A small aircraft lands on four of these, one under the tip of each arm, and a bad landing can put 73 N on one; 3,200 a year. Measured from the motor's axis, the arm is 3.5 mm thick and ends 10.6 mm out, its edge, before rounding, running through (5.2, ±7.3), (7, ±4.3) and (10.6, ±1.3); two M2 motor screws at (4.24, ±4.24) come up from below through steel bushes 3.5 mm across and 1.8 mm long, with flanges underneath 5 mm across and 0.3 mm thick; the screws' heads are 1.3 mm high. Screw heads elsewhere on the frame hang 3.3 mm below the arm's underside and must stay off the ground, the motor's 20 mm bell spins 7.4 mm above that underside, the tip needs guarding against knocks, and the maker can't print rubbery material.

It has to give under a blow and spring back, so I mould it in TPU of 95 Shore A, which the yearly number supports.

The skid reaches 5 mm below the arm, which leaves 1.7 mm under the screw heads elsewhere on the frame. The foot's own two hang 1.8 + 0.3 + 1.3 = 3.4 mm down and are the lowest, with 1.6 mm under them. A 2 mm sole lies under the arm. The bushes are 1.8 mm long, so tightening squeezes the sole by 0.2 mm and then stops on steel; the motor's screws keep their preload and the foot can't creep loose. Its holes are 3.4 mm and hold the bushes before assembly. Wider, tapered hollows below take flange and screw head.

A toe wraps the arm's tip with about 2.6 mm of material in front, so the toe and not the arm takes a knock there. It ends 5.4 mm above the arm's underside, 2 mm short of the spinning bell. The pocket for the tip has 1° of draft, and the mould parts at the sole's top.

The part in build123d (millimetres):

```python
"""Foot. Shore 95 A, about the motor's axis, x along the arm: a sole under the two outer screws, a toe round the tip and a skid.
z is up from the skid's bottom; the arm's underside is at z = 5."""

import math
from build123d import *

BOTTOM_T = 2
ARM_T = 3.5
BOTTOM_Z = 3
DECK_Z = BOTTOM_Z + BOTTOM_T
MOTOR_Z = DECK_Z + ARM_T
SEAT_PCD = 12
LUG_ANGLES = (45, 135, 225, 315)
ARM_TIP = [(7, 4.3), (10.6, 1.3)]  # from the motor's axis
DRAFT = 1
GRIP = 0.1
SOLE_T, TOE_TOP = 2, 10.4
SOLE_EDGE = [(2.9, 1.3), (1, 4.4), (3.4, 7.6, 2.2), (7, 6), (9.5, 4.6)]  # from the motor's axis
FOOT_ROWS = [(0, 0.7, [(8, 1.9), (9.6, 1.9), (10.9, 0.9)]), (1, 1, [(7.2, 3.3), (9.8, 3.3), (12.2, 1.5)]),
             (DECK_Z - SOLE_T, 1.2, [(6.7, 5.5), (9.9, 4.7), (13.1, 1.9)]), (DECK_Z, 1.2, [(6.6, 5.9), (10, 4.9), (13.3, 2)]),
             (MOTOR_Z, 1.2, [(6.7, 5.7), (9.9, 4.8), (13.2, 1.9)]), (TOE_TOP, 0.8, [(8.8, 3.6), (10.2, 3.2), (11.9, 1.3)])]
BUSH_D = 3.5
BUSH_FLANGE_D = 5
LOW = (Align.CENTER, Align.CENTER, Align.MIN)
HIGH = (Align.CENTER, Align.CENTER, Align.MAX)


def outline(points, radius=0.0):
    """A face through (x, y) corners, each rounded by radius or by a third value of its own."""
    corners, ends, edges = [Vector(p[0], p[1]) for p in points], [], []
    for k, here in enumerate(corners):
        back, on = corners[k - 1] - here, corners[(k + 1) % len(corners)] - here
        half = math.radians(back.get_angle(on)) / 2
        wanted = points[k][2] if len(points[k]) > 2 else radius
        if not wanted or half > math.radians(89):
            ends.append((here, here))
            continue
        run = min(wanted / math.tan(half), 0.48 * back.length, 0.48 * on.length)
        sag = run * math.tan(half) * (1 / math.sin(half) - 1)
        back, on = back.normalized(), on.normalized()
        ends.append((here + back * run, here + on * run))
        edges.append(Edge.make_three_point_arc(ends[-1][0], here + (back + on).normalized() * sag, ends[-1][1]))
    edges += [Edge.make_line(ends[k - 1][1], ends[k][0]) for k in range(len(ends))]
    face = Face(Wire.combine(edges)[0])
    return face if face.normal_at().Z > 0 else -face


def flipped(points):
    return [(p[0], -p[1], *p[2:]) for p in reversed(points)]


def both_halves(points):
    """A whole outline from its half at y >= 0."""
    half = [p for k, p in enumerate(points) if p[1] or points[k - 1 if k else 1][0] != p[0]]
    return half + flipped([p for p in half if p[1]])


def turned(point, angle):
    c, s = math.cos(math.radians(angle)), math.sin(math.radians(angle))
    return (point[0] * c - point[1] * s, point[0] * s + point[1] * c, *point[2:])


LUG_HOLES = [turned((SEAT_PCD / 2, 0), angle) for angle in LUG_ANGLES]

with BuildPart() as foot:
    for z, corner, edge in FOOT_ROWS:
        with BuildSketch(Plane.XY.offset(z)):
            add(outline(both_halves(edge), corner))
    loft(ruled=True)
    with BuildSketch(Plane.XY.offset(DECK_Z)):
        add(outline(both_halves([(5.2, 7.3), *ARM_TIP])))
    extrude(amount=TOE_TOP - DECK_Z, taper=-DRAFT, mode=Mode.SUBTRACT)
    with BuildSketch(Plane.XY.offset(DECK_Z - SOLE_T)):
        add(outline(both_halves(SOLE_EDGE), 1.2))
    extrude(amount=SOLE_T)
    with Locations([(x, y, DECK_Z - SOLE_T) for x, y in LUG_HOLES if x > 0]):
        Cylinder((BUSH_D - GRIP) / 2, SOLE_T, align=LOW, mode=Mode.SUBTRACT)
        Cone(BUSH_FLANGE_D / 2 + 0.3, BUSH_FLANGE_D / 2 + 0.2, BOTTOM_Z, align=HIGH, mode=Mode.SUBTRACT)

result = foot.part
```
